- Between a breaker's spring-loaded cradle and its light trip pawl sits a latch. It must hold the cradle, pass on only part of the force, and let go by itself once the pawl lifts.
- Datum: its pivot, a fixed 4 mm pin, x toward the load end, z toward the front.
- Cradle: pivots at (-36.4, 0.5), with a nose of 32.2 mm radius. It pushes upward with up to 167 N, on a face lying along its radius at 9° above horizontal.
- Pawl: pivots at (2.8, 15.7). Its tip blocks the latch at x -4.2 and ends 0.4 mm below the pawl's pivot. At most 45 N may reach it.
- A return spring of 3.2 mm bore pushes the latch toward the cradle at z 8. Its other end is on the pawl at x 8.8.
- After a trip the cradle's rim holds the latch back by 6.7°.
- Greased; 10,000 operations.
- 100,000 a year.

The force is reduced by leverage within one flat piece, blanked from 1.52 mm 16MnCr5.

- **Cradle face:** it lies along the cradle's radius, so the push is square to it. The push acts 4.2 mm from the pivot and the pawl 15.7 mm, so the pawl gets 167 x 4.2 / 15.7 = 45 N. The same 4.2 mm makes the latch swing away when the pawl lifts.
- **Overlaps:** 1.0 mm on the cradle's nose and 0.8 mm on the pawl. The pawl's overlap is centred on the height of its pivot, so the force barely turns it.
- **Hardness:** with its edge rounded by 0.2 mm, the cradle face carries about 167 / (0.83 x 1.52) = 130 MPa while sliding. It is therefore case hardened, then zinc plated.
- **Head:** 5.5 mm wide just above the cradle face, where 45 N on a 10 mm lever gives about 60 MPa.
- **Pivot:** a 4.1 mm hole in a 7.2 mm disc.
- **Spring seat:** a nib 2.3 mm wide and 1.8 mm long enters the coil.

The model, in FreeCAD:

```python
"""Latch, drawn in the breaker's coordinates: its pivot is at x 8.2, z 50.5.

After a trip the cradle's rim rides on the edge that faces the cradle, and the lifted pawl on the head."""

import math

import FreeCAD as App
import Part
from FreeCAD import Vector


def V(x, z):  # a point of the side view, (x, z)
    return Vector(x, 0, z)


SHEET = 1.52
CRADLE = V(-28.2, 51)
LATCH = V(8.2, 50.5)
PAWL = V(11, 66.2)
NOSE_R, NOSE_ANGLE, NOSE_BITE, NOSE_RELIEF, SEAR_X, SEAR_BITE = 32.2, 9, 1, 0.6, 4, 0.8  # latch faces and pivots run greased
LATCH_SEAT = V(8, 58.5)
NIB_W = 2.3
NIB_L = 1.8
PIN_D = 4
PLAY = 0.1


def turned(point, angle, about=V(0, 0)):
    return about + App.Rotation(Vector(0, 1, 0), angle).multVec(point - about)


def on_nose(radius, angle=NOSE_ANGLE):
    return CRADLE + turned(V(radius, 0), -angle)


def outline(*corners):
    """A face from corners: a point or (point, radius)."""
    corners = [(c, 0) if isinstance(c, Vector) else c for c in corners]
    points = [c[0] for c in corners]
    arcs = []
    ends = []
    for i, (point, radius) in enumerate(corners):
        if not radius:
            ends.append((point, point))
            arcs.append(None)
            continue
        back = (points[i - 1] - point).normalize()
        ahead = (points[(i + 1) % len(points)] - point).normalize()
        half = back.getAngle(ahead) / 2
        reach = radius / math.tan(half)
        start, end = point + back * reach, point + ahead * reach
        middle = point + (back + ahead).normalize() * (radius / math.sin(half) - radius)
        ends.append((start, end))
        arcs.append(Part.Arc(start, middle, end).toShape())
    edges = []
    for i, arc in enumerate(arcs):
        if arc:
            edges.append(arc)
        edges.append(Part.LineSegment(ends[i][1], ends[(i + 1) % len(ends)][0]).toShape())
    return Part.Face(Part.Wire(edges))


def rect(x0, x1, z0, z1, radius=0):
    return outline((V(x0, z0), radius), (V(x1, z0), radius), (V(x1, z1), radius), (V(x0, z1), radius))


def band(x0, x1, z, width, radius=0):
    return rect(x0, x1, z - width / 2, z + width / 2, radius)


def disc(d, centre):
    return Part.makeCylinder(d / 2, SHEET, centre - Vector(0, SHEET / 2, 0), Vector(0, 1, 0))


def slab(face, thickness):
    return face.translated(Vector(0, -thickness / 2, 0)).extrude(Vector(0, thickness, 0))


def nib(seat, way):
    return band(seat.x - way, seat.x + way * NIB_L, seat.z, NIB_W, 0.7)


sear = V(SEAR_X, PAWL.z + SEAR_BITE / 2)
latch = slab(outline((on_nose(NOSE_R - NOSE_BITE), 0.2), (on_nose(NOSE_R + NOSE_RELIEF), 0.2), LATCH - V(3.4, 0), LATCH + V(3, 1.5),
                     (LATCH_SEAT - V(0, 2.6), 0.8), (LATCH_SEAT + V(0, 2.4), 0.5), (sear - V(0, 4), 1), (sear, 0.1), (turned(sear, -16, LATCH), 0.8)), SHEET)
latch = latch.fuse([disc(7.2, LATCH), slab(nib(LATCH_SEAT, 1), SHEET)])
latch = latch.cut(disc(PIN_D + PLAY, LATCH)).removeSplitter()

result = latch
Part.show(result)
```
